This housing ends a robot's forearm and carries the wrist. Datum: the drive axis, in the chain's plane.

The forearm is 70 mm square tube, 3 mm wall, ending 61 mm behind the datum. The wrist axis lies 235.7 mm ahead. A duplex 06B chain, 24 mm wide, runs on 14 and 17 teeth and reaches 30 mm from the wrist axis. A turnbuckle in its lower run is set with two 10 mm spanners, case closed.

The reducer (body Ø74, flange Ø95, twelve M3 on Ø84) seats 32 mm to one side of the plane. The wrist turns in two 32005 bearings (Ø47 × 15), inner faces 15 mm either side of it, behind 5 mm seals. One sits here, the other in a lid on the far side. The wrist's neck starts 37 mm out.

Peaks: 110 N m at the wrist, 4.2 kN of chain pull, 200 N m at the tube. Greased inside, hosed outside. 40 a year.

Tube, drive and wrist bearing must stay in line, so one block of 6061 holds all three seats, milled from both sides and anodised.

Its rear is a 63.8 mm square plug, 42 mm deep in the tube, with its long edges relieved by 2 mm to clear the tube's corner radii. It is bonded and held by eight M6.

The chain room is 62 mm high, 1 mm clear of the chain, and 26 mm wide. Its walls are 3 mm and its floor 8 mm. The floor alone takes even the tube's 200 N m at 200,000 / (8 × 68² / 6) = 32 MPa.

A 20 mm rib stands between the two runs of chain. It carries two Ø10 dowels, 136 mm apart, and three of the lid's seven M4 screws. The dowel beside the wrist bearing holds the lid against the chain's pull; the other, in a slot in the lid, only keeps it from turning.

The wrist bearing and seal go in from outside, against a shoulder, in a Ø62 boss that ends 1 mm short of the neck. A 56 × 26 mm opening in the lower wall lets both spanners reach the turnbuckle. A 3 mm plate, bedded in sealant, closes it with two M3 screws here and two in the lid.

The model, in CadQuery:

```python
"""Chain case. x runs to the wrist axis, y points down and z toward the lid."""

import cadquery as cq

EDGE = 0.5  # lead-in chamfer
PRESS = 0.02
BEARINGS = {"32005": (25, 47, 15)}
UNIT_PCD, UNIT_SCREW, UNIT_BODY = 84, 3, 74
PLUG_RELIEF = 2
FORE_TUBE = 70
FORE_WALL = 3
FORE_TO = 368
BARREL_X, WRIST_X, BARREL_D, WRIST_D = 429.3, 665, 100, 68
CASE_STEM, CASE_STEM_SCREWS, CHAIN_ROOM, CASE_SIDE = 42, [(x, z) for x in (-92, -72) for z in (-20, 20)], 13, 21
LID_SCREWS, LID_DOWELS = [(-22, -36), (-22, 36), (22, -36), (22, 36), (80, 0), (125, 0), (170, 0)], [(57, 0), (193, 0)]
LID_DOWEL = 10
WRIST_BEARING = 15
WRIST_BOSS = (62, 36)
CHAIN_HATCH, HATCH_X, HATCH_SCREWS = 56, 118, [(x, -16.5) for x in (-34, 34)]
CHAIN_RUN = WRIST_X - BARREL_X
PLUG = FORE_TUBE / 2 - FORE_WALL - 0.1


def level(z):
    return cq.Workplane("XY", origin=(0, 0, z))


def slot(x0, x1, width, z0, z1):
    """A slot along x between two heights."""
    return level(z0).center((x0 + x1) / 2, 0).slot2D(x1 - x0 + width, width).extrude(z1 - z0)


def seat(x, z, d, depth):
    """A bore with its lead-in, going up from z."""
    return (
        cq.Workplane("XZ")
        .polyline([(0, 0), (d / 2 + EDGE, 0), (d / 2, EDGE), (d / 2, depth), (0, depth)])
        .close()
        .revolve(360, (0, 0), (0, 1))
        .translate((x, 0, z))
    )


stem = FORE_TO - BARREL_X - CASE_STEM

# Barrel and arm, then the stem
case = (
    level(-PLUG).circle(BARREL_D / 2).extrude(2 * PLUG)
    .union(slot(0, CHAIN_RUN, WRIST_D, -PLUG, PLUG))
    .edges("|Z").filter(lambda e: 30 < e.Center().x < 45).fillet(20)
)
case = (
    case.union(cq.Workplane("XY").box(-stem, 2 * PLUG, 2 * PLUG).translate((stem / 2, 0, 0)))
    .edges("|Z").filter(lambda e: e.Center().x < -30).fillet(7)
)

# Room for the lid, and the thinner arm
case = case.cut(slot(0, 2 * CHAIN_RUN, BARREL_D + 2, CHAIN_ROOM, PLUG + 1))
case = case.cut(
    level(-PLUG - 1)
    .center(70 + CHAIN_RUN, 0)
    .rect(2 * CHAIN_RUN, 2 * BARREL_D)
    .extrude(PLUG + 1 - CASE_SIDE)
)

# Chain room, with the rib that carries the lid
room = (
    level(-CHAIN_ROOM).circle((UNIT_BODY - 10) / 2).extrude(2 * CHAIN_ROOM)
    .union(slot(0, CHAIN_RUN, WRIST_D - 6, -CHAIN_ROOM, CHAIN_ROOM))
    .edges("|Z").filter(lambda e: 5 < e.Center().x < 12).fillet(8)
)
case = case.cut(room)
case = case.union(slot(LID_DOWELS[0][0], LID_DOWELS[1][0], 20, -CHAIN_ROOM, CHAIN_ROOM))

# two 10 mm spanners swing 60 degrees here, with the lid on
hatch = cq.Workplane("XZ", origin=(HATCH_X, WRIST_D / 2, 0))
case = case.cut(hatch.rect(CHAIN_HATCH, 2 * CHAIN_ROOM).extrude(5))
case = case.cut(hatch.pushPoints(HATCH_SCREWS).circle(3 / 2).extrude(10))

# Relief along the four long edges of the stem
relief = (
    cq.Workplane("XY")
    .box(CASE_STEM + 24, 25 + PLUG_RELIEF, PLUG_RELIEF)
    .edges("|Z")
    .fillet(11)
)
for sy in (-1, 1):
    for sz in (-1, 1):
        case = case.cut(
            relief.translate((stem + CASE_STEM / 2, sy * (PLUG + (25 - PLUG_RELIEF) / 2), sz * (PLUG - PLUG_RELIEF / 2)))
        )

# Gear unit seat
case = case.cut(seat(0, -PLUG, UNIT_BODY, 11))
case = case.cut(level(-PLUG - 1).circle((UNIT_BODY - 10) / 2).extrude(PLUG + 1 + CHAIN_ROOM))

# Wrist seat: bearing and seal go in from outside, against a shoulder
boss_d, boss_top = WRIST_BOSS
case = case.union(level(-boss_top).center(CHAIN_RUN, 0).circle(boss_d / 2).extrude(boss_top - CASE_SIDE))
case = case.cut(seat(CHAIN_RUN, -boss_top, BEARINGS["32005"][1] - PRESS, boss_top - WRIST_BEARING))
case = case.cut(level(-boss_top).center(CHAIN_RUN, 0).circle(41 / 2).extrude(boss_top - CHAIN_ROOM))

# Screws and dowels
case = case.cut(level(-PLUG).polarArray(UNIT_PCD / 2, 0, 360, 12).circle(UNIT_SCREW / 2).extrude(12))
case = case.cut(level(CHAIN_ROOM).pushPoints(LID_SCREWS).circle(4 / 2).extrude(-14))
case = case.cut(level(CHAIN_ROOM).pushPoints(LID_DOWELS).circle(LID_DOWEL / 2).extrude(-10))
for s in (-1, 1):
    case = case.cut(
        cq.Workplane("XZ", origin=(0, s * PLUG, 0)).pushPoints(CASE_STEM_SCREWS).circle(6 / 2).extrude(s * 18)
    )

result = case
```
